Between a toy robot's head and chest there is a 10 mm gap, in which the neck's ribs can be seen. A collar has to cover it.

Datum: x = 0 on the centreline, y rearward, z up, in mm.
- Chest: a hollow 62 wide at its floor. Its sides lean outward by 16° and meet the floor in 6 mm radii, which take 4.5 from each side and leave 53 flat. Its floor is at z = 0 where y = 14.2 and falls 1.5° toward the front.
- Neck: 24 wide, from y = 2.2 to 9.6, rising through the collar.
- Gussets before the neck: within x = ±11.9, 6.3 high at the neck and running out at y = −8.
- Head: its lowest point is at z = 10.2, with a moulding gate's mark at (0, 2.2).
- The collar carries no load from the head. It goes over the neck before the head is fitted.
- 60,000 a year, for indoor use.

The head comes on after the collar and sits just above it, so the head can keep it in place. I leave 0.2 mm of play below the jaw and need no hooks or screws.

It is a hollow ABS moulding with 1.3 mm walls, but for two places. The leaning sides of the foot are 1.5 mm thick at front and rear and 1.8 mm at the ends. Behind the neck, the hole cuts into the step's rear wall and leaves 0.8 mm at the top, which will do on a part that carries no load. The foot is about 52 × 27 mm, cut at 1.5° so that it lies flat on the sloping floor. The sides lean inward to a shoulder at z = 7.2.

Under that shoulder the ceiling is at 5.9 mm, too low for gussets of 6.3 mm. A raised step, about 33 mm wide at its foot, lifts the middle to z = 10 and the ceiling to 8.7 mm. It also closes the gap to the head.

The neck passes through a hole of 24.2 × 7.6 mm, 0.1 mm clear all round. A 6 mm wide notch in its front edge leaves room for the gate's mark, which would otherwise rub on the rim.

The part in FreeCAD (millimetres):

```python
"""Collar. About the middle of its foot, which follows the slope of the chest's floor."""

import math
import FreeCAD as App
import Part
from FreeCAD import Vector

THIN_WALL = 1.3
DRAFT = 1.5
TORSO_Y = 78
HEAD_Y = 66
NECK_HALF = 12
NECK_T = 2.4
NECK_RIB = 5
COLLAR, COLLAR_Y, COLLAR_H, COLLAR_STEP = (26, 13.4), 63.8, 7.2, 2.8


def rounded(u0, u1, v0, v1, z, radius):
    """A flat wire at z: a rectangle with these sides and rounded corners."""
    centres = [(u1 - radius, v1 - radius), (u0 + radius, v1 - radius),
               (u0 + radius, v0 + radius), (u1 - radius, v0 + radius)]
    arcs = [Part.makeCircle(radius, Vector(cu, cv, z), Vector(0, 0, 1), 90 * i, 90 * i + 90)
            for i, (cu, cv) in enumerate(centres)]
    edges = []
    for arc, following in zip(arcs, arcs[1:] + arcs[:1]):
        edges += [arc, Part.makeLine(arc.Vertexes[-1].Point, following.Vertexes[0].Point)]
    return Part.Wire(edges)


def slab(u0, u1, v0, v1, z0, z1, draft, radius):
    """A block with these sides at z0; a positive draft narrows it toward z1."""
    by = math.tan(math.radians(draft)) * (z1 - z0)
    return Part.makeLoft([rounded(u0, u1, v0, v1, z0, radius),
                          rounded(u0 + by, u1 - by, v0 + by, v1 - by, z1, radius)], True, True)


(u, v), top = COLLAR, COLLAR_H + COLLAR_STEP


def body(wall):
    def plan(du, dv, z):
        a, b = u - du - wall, v - dv - wall
        return rounded(-a, a, -b, b, z, 5 - wall)
    foot = Part.makeLoft([plan(-0.8, -0.3, -1.5 - wall), plan(3.8, 1.2, COLLAR_H - wall)], True, True)
    step = slab(wall - 17, 17 - wall, wall - 9, 11 - wall, 4, top - wall, 5, 4 - wall)
    return foot.fuse(step).removeSplitter()


neck = HEAD_Y - COLLAR_Y
collar = body(0).cut(body(THIN_WALL))

below = Part.makeBox(600, 600, 150, Vector(-300, -300, -150))
below.Placement = App.Placement(Vector(0, TORSO_Y - COLLAR_Y, 0.02), App.Rotation(Vector(1, 0, 0), DRAFT))
collar = collar.cut(below)

collar = collar.cut(Part.makeBox(2 * NECK_HALF + 0.2, NECK_T + NECK_RIB + 0.2, 7,
                                 Vector(-NECK_HALF - 0.1, neck - 0.1, 5)))
gate = Part.Face(rounded(-3, 3, neck - 1.7, neck + 1, 5, 0.8)).extrude(Vector(0, 0, 7))
collar = collar.cut(gate)  # clears the gate under the jaw

result = collar.removeSplitter()
Part.show(result)
```
